Clamped by a nut under the shoulder of a shifter's main post (origin, z = 0 at the shoulder, z up), this part steadies the free end of a 3 mm post at (17, 0) and is kept from turning by that post and a 4.4 mm spigot at (5, 17); an M5 stud passes its centre. It ends the thumb lever's 76° swing at both ends: the lever is 2 mm thick, its top at z = −6.4, with stop faces 10.7 to 13.6 mm from the axis that must meet a 7 mm wide stop at 120° with up to 3,240 N·mm. At rest it also holds a drive pawl, which spans z = −1.45 to 1.55, off ratchet teeth of 13 mm tip radius between 211° and 221°, yet beyond 225° it lets the pawl drop to their 10.8 mm root radius; it anchors the lever's return spring, whose 1 mm wire hooks up into it at 10.6 mm radius and −15°, and 500,000 a year are needed.

Three jobs at different places but nearly one level suit a flat plate. It is C45 steel, 1.5 mm thick, blanked in a progressive die, then hardened because the pawl rubs on it, and zinc plated.

The centre hole fits the stud. The holes for the 3 mm post and the spigot are radial slots: they take up scatter in the distance between posts, yet still stop the plate from turning. A 1.8 mm hole takes the spring's hook.

A ledge at 13.6 mm radius lifts the pawl about 0.5 mm clear of the tooth tips. Past the ledge, the edge drops to 10.8 mm or less, so the pawl can reach the roots.

The lever's stop is a tab, 7 mm wide, bent down from the plate's edge; it overlaps the lever by 1.8 mm. 3,240 N·mm at 12.25 mm is 264 N. Acting 5.8 mm below the plate, it bends the tab edgewise with 264 x 5.8/12.25 mm³ = 125 MPa. Where the bend meets the flat plate, the load twists the 7 x 1.5 mm section instead, and harder: 6.55 mm below the plate's mid-plane, it gives 264 x 6.55/(0.288 x 7 x 1.5²) = 381 MPa of shear. C45 hardened to 40 HRC yields in shear at about 600 MPa, so the tab holds.

The model, in OpenSCAD:

```openscad
// Retainer plate. Here z = 0 is its underside, 1.5 mm below the main post's shoulder.

$fn = 96;

function polar(r, angle, corner = 0) = [r * cos(angle), r * sin(angle), corner];

// Points of a frame that stands at origin, turned by angle.
function turned(points, angle, origin = [0, 0]) =
    let (c = cos(angle), s = sin(angle))
    [for (p = points) [origin.x + p.x * c - p.y * s, origin.y + p.x * s + p.y * c, p.z]];

RELEASE_POST = [17, 0];
PLATE_T = 1.5;
STUD_D = 5;
RELEASE_POST_D = 3;
PLAY = 0.1;
DRIVE_AT = 178;
SPIGOT_D = 4.4;
FRONT_SCREW = [5, 17];
TAB_AT = 120;
TAB_W = 7;
TAB_R = 11.5;
TAB_L = 6.7;
BEND_R = 2.25;
LEDGE = [polar(10.4, 27, 0.5), polar(13.6, 33, 0.6), polar(13.6, 43, 0.5), polar(10.2, 46.5, 0.5)];  // lifts the drive pawl off the teeth at rest
RETAINER = [
    [20.6, -3.5, 3.4], [20.6, 3.5, 3.4], [10.5, 8.5, 3],
    each turned([[4.2, 4.2, 4], [-4, 4.2, 4]], 0, FRONT_SCREW),
    each turned([[9.2, -7.5, 1], [9.2, 7, 3]], TAB_AT),
    each turned(LEDGE, DRIVE_AT),
    polar(10.8, 256, 9), polar(10.8, 302, 9)
];
THUMB_SPRING_WIRE = 1;
THUMB_SPRING_LEG_R = 10.6;
THUMB_SPRING_LEG_AT = -15;

// Points of the arc of radius r that rounds the corner at.
function bend(before, at, after, r) =
    let (
        u = (before - at) / norm(before - at),
        v = (after - at) / norm(after - at),
        half = acos(u * v) / 2,
        inward = (u + v) / norm(u + v),
        centre = at + inward * (r / sin(half)),
        start = at + u * (r / tan(half)),
        end = at + v * (r / tan(half)),
        from = atan2(start.y - centre.y, start.x - centre.x),
        sweep = sign(cross(v, u)) * (180 - 2 * half),
        steps = max(2, ceil($fn * abs(sweep) / 360))
    )
    [
        start,
        for (i = [1 : 1 : steps - 1])
            let (a = from + sweep * i / steps)
            centre + r * [cos(a), sin(a)],
        end
    ];

// A polygon of [x, y, corner radius].
module outline(corners) {
    n = len(corners);
    points = [for (c = corners) [c.x, c.y]];
    polygon([
        for (i = [0 : n - 1])
            each (corners[i].z > 0
                ? bend(points[(i + n - 1) % n], points[i], points[(i + 1) % n], corners[i].z)
                : [points[i]])
    ]);
}

// A slot of the given overall length, centred on the origin.
module slot(length, d, angle = 0) {
    rotate(angle)
        hull()
            for (side = [-1, 1])
                translate([side * (length - d) / 2, 0])
                    circle(d = d);
}

// A tab of the plates' thickness, bent down from the origin (on the plate's underside) toward x.
module bent_tab(width, depth) {
    outer = BEND_R + PLATE_T;
    corners = [
        [-0.3, 0, 0], [BEND_R, 0, BEND_R], [BEND_R, -depth, 0],
        [outer, -depth, 0], [outer, PLATE_T, outer], [-0.3, PLATE_T, 0]
    ];
    rotate([90, 0, 0])
        linear_extrude(width, center = true)
            outline(corners);
}

// A hole whose wall the leg's hook bears on
HOOK_HOLE_D = 1.8;
HOOK_HOLE = polar(THUMB_SPRING_LEG_R, THUMB_SPRING_LEG_AT - (HOOK_HOLE_D / 2 - 0.65 * THUMB_SPRING_WIRE) / THUMB_SPRING_LEG_R * 180 / PI);
POST_SLOT_W = RELEASE_POST_D + PLAY;
SCREW_SLOT_W = SPIGOT_D + 0.25;

module plate() {
    linear_extrude(PLATE_T)
        difference() {
            outline(RETAINER);
            circle(d = STUD_D + PLAY);
            translate(HOOK_HOLE)
                circle(d = HOOK_HOLE_D);
            // radial
            translate(RELEASE_POST)
                slot(POST_SLOT_W + 0.5, POST_SLOT_W);
            translate(FRONT_SCREW)
                slot(SCREW_SLOT_W + 0.5, SCREW_SLOT_W, atan2(FRONT_SCREW.y, FRONT_SCREW.x));
        }
}

module tab() {
    rotate(TAB_AT)
        translate([TAB_R - BEND_R, 0, 0])
            bent_tab(TAB_W, TAB_L);
}

union() {
    plate();
    tab();
}
```
